A cable chain ends behind a robot's moving head, and a plastic hood covers the lines there. Both need something to stand on. Datum: the head's vertical axis, x right, y back.

Support comes only from the top of the head's frame, which is flat from y 46 to 58 and has M4 threads at x ±30 and ±85, y 52. A column stands against the frame's front face, from x −22.5 to 22.5 with its back at y 46, and rises past the part. The chain's end sits on top of the part. It comes in from the right, 61 wide about y 113, and its two M4 fixings are at (99, 97.75) and (99, 128.25). The hood covers x −102 to 99, back to y 158. Its M4 screws come from above at (25, 72), (−60, 95) and (74, 143).

An air fitting with M16 thread passes through at (10, 128.25). Below, 60 mm is free. Someone may lean on the rear edge with 100 N. It travels at 1,200 mm/s; 300 a year.

A flat plate does it, laser-cut from 4 mm 5052-H32 and powder-coated. It rides on the moving head, where aluminium weighs about 0.26 kg and steel would weigh nearly three times that. The alloy is also soft enough for self-clinching hardware.

The plate runs from x −102 to 118 and from y 46.5 to 158, under the hood and out beneath the chain's end. It overhangs the frame by 100 mm. With 100 N at the rear edge, the stress where it leaves the frame is 100 × 100 / (220 × 4² / 6) = 17 MPa, and the edge drops about 0.4 mm.

Two 4 mm holes take pressed-in studs for the chain, and three 5.4 mm holes take pressed-in nuts for the hood. Chain and hood are then fastened from above, with no loose nuts underneath. The corners have a 5 mm radius.

The front edge lies 0.5 mm behind the frame's front face. Flush with that face, it would touch the column, with no gap for the powder coat and the laser's tolerance.

CAD program (CadQuery, mm):

```python
"""Chain deck."""

import cadquery as cq

CLEAR = {2.5: 2.9, 3: 3.4, 4: 4.5, 5: 5.5, 6: 6.6, 8: 9}
CLINCH_HOLE = 5.4
THICK = 4
PANEL_HOLE = 16.3
BUFFER_L = 20
OVERRUN = 8  # past each end of the stroke: where the buffer touches


class Module:
    def __init__(self, posed, shoulder, slider_l):
        self.posed, self.shoulder, self.slider_l = posed, shoulder, slider_l
        self.first = self.shoulder + BUFFER_L + OVERRUN  # the slider's near face at the start of its stroke
        self.slider = self.first + self.posed


Y = Module(posed=58, shoulder=70, slider_l=130)
Y_FRONT = 1060
CABLE_D = 5
SENSOR_CABLE_D = 6
EARTH_D = 3
AIR_D = 6
HEAD_LINES = (EARTH_D, CABLE_D, CABLE_D, SENSOR_CABLE_D, CABLE_D, CABLE_D, AIR_D, CABLE_D)  # earth, two for theta, sensors and brake, two for Z, air, tool
AIR_LINE = 6


class Chain:
    def __init__(self, pitch, wide, lower, upper, gap, lines):
        self.pitch, self.wide = pitch, wide
        self.lower, self.upper = lower, upper  # links in each run
        self.gap, self.lines = gap, lines


CHAIN_Y = Chain(pitch=30, wide=61, lower=2, upper=12, gap=1.3, lines=HEAD_LINES)
CHAIN_END_SCREW = 28
CHAIN_Y_START = (648, Y_FRONT + 35)


def chain_lane(c, k):
    lanes = [d + c.gap for d in c.lines]
    return sum(lanes[:k]) + (lanes[k] - sum(lanes)) / 2


HEAD_ORIGIN = (Y.slider + Y.slider_l / 2, Y_FRONT - 78)
FRAME_WALL = 46
FRAME_T = 12
HOOD_LEFT = -102
HOOD_RIGHT = 118
HOOD_REAR = 158
HOOD_SCREWS, DECK_SCREWS = [(25, 72), (-60, 95), (74, 143)], (-85, -30, 30, 85)
CHAIN_MIDDLE = CHAIN_Y_START[1] - HEAD_ORIGIN[1]
DECK_AIR = (10, CHAIN_MIDDLE + chain_lane(CHAIN_Y, AIR_LINE))


def chain_studs(c):
    """The studs for the moving end of the chain; its upper run comes back over the lower one."""
    end = CHAIN_Y_START[0] + c.pitch * (c.lower - c.upper) - HEAD_ORIGIN[0]
    return [(end - CHAIN_END_SCREW, CHAIN_MIDDLE + s * c.wide / 4) for s in (-1, 1)]


COLUMN_GAP = 0.5  # behind the column, for the powder coat and the laser's tolerance
DECK_FRONT = FRAME_WALL + COLUMN_GAP

plate = (
    cq.Workplane("XY")
    .center((HOOD_LEFT + HOOD_RIGHT) / 2, (DECK_FRONT + HOOD_REAR) / 2)
    .rect(HOOD_RIGHT - HOOD_LEFT, HOOD_REAR - DECK_FRONT)
    .extrude(THICK)
    .edges("|Z")
    .fillet(5)
)

result = (
    plate.faces(">Z")
    .workplane(origin=(0, 0, THICK))
    # frame
    .pushPoints([(x, FRAME_WALL + FRAME_T / 2) for x in DECK_SCREWS])
    .hole(CLEAR[4])
    # air
    .pushPoints([DECK_AIR])
    .hole(PANEL_HOLE)
    # hood
    .pushPoints(HOOD_SCREWS)
    .hole(CLINCH_HOLE)
    # chain
    .pushPoints(chain_studs(CHAIN_Y))
    .hole(4)
)
```
